A glass code disc has to be carried on the rear end of a servo motor's shaft, at up to 5,000 rpm and about 90 °C. Please design what goes between the two.

Measure rearward from the shaft's last shoulder, which is flat out to 14 mm diameter. Beyond it the shaft has a stub of 8.98 mm, 4 mm long, with an M3 thread in its end.

The disc is 36 mm outside, 12 mm in the bore and 1 mm thick. Its front face belongs at 4.5 mm. It will be bonded on, after being nudged sideways under a camera until its tracks run true within 0.005 mm, so it needs room to move.

A sensor board stands at 8 mm. It has an 8 mm hole on the axis, into which a screw head may reach. We make 50,000 motors a year.

The disc is centred by its own tracks, so the hub need not centre it exactly, but its seat must run flat and true. A turned piece does that: 6061 bar, parted off, with the disc's seat finished parallel to the front face, which sets how flat the disc runs.

A 9 mm bore fits the 8.98 mm stub, and the front face bears on the shaft's shoulder. The bore is 4.3 mm deep for a 4 mm stub, so the shoulder seats first. One M3 screw through the 2.2 mm floor holds the hub, and its 5.5 mm head passes into the board's hole.

A flange of 22 mm, 2 mm thick, ends at 4.5 mm and gives the disc a wide face for the adhesive. The spigot inside the disc is 11.8 mm, which leaves 0.1 mm all round for nudging. The hub ends at 6.5 mm, 1.5 short of the board.

CAD program (build123d, mm):

```python
"""Encoder hub. z = 0 bears on the shaft's shoulder, +Z points to the rear"""

from build123d import *

M3_CLEAR = 3.4
STUB_D = 9
STUB_LEN = 4
HUB_D = 22
HUB_NECK = 14
HUB_FLANGE = (2.5, 4.5)
HUB_LEN = 6.5
DISC_ID = 12
DISC_PLAY = 0.2  # room to centre the disc by its tracks


def section(points):
    """Half section (radius, z) of a round piece."""
    with BuildSketch(Plane.XZ) as half:
        with BuildLine():
            Polyline(*points, close=True)
        make_face()
    return half.sketch


DISC_SEAT = (DISC_ID - DISC_PLAY) / 2
HUB_OUTSIDE = [(DISC_SEAT - 0.3, HUB_LEN), (DISC_SEAT, HUB_LEN - 0.3), (DISC_SEAT, HUB_FLANGE[1]), (HUB_D / 2, HUB_FLANGE[1]), (HUB_D / 2, HUB_FLANGE[0])]
HUB_BACK = [(HUB_NECK / 2 - 0.3, 0), (HUB_NECK / 2, 0.3), (HUB_NECK / 2, HUB_FLANGE[0])]
HUB_BORE = [(STUB_D / 2 + 0.3, 0), (STUB_D / 2, 0.3), (STUB_D / 2, STUB_LEN + 0.3), (M3_CLEAR / 2, STUB_LEN + 0.3)]

with BuildPart() as hub:
    revolve(section([*HUB_OUTSIDE, *HUB_BACK[::-1], *HUB_BORE, (M3_CLEAR / 2, HUB_LEN)]), Axis.Z)

result = hub.part
```
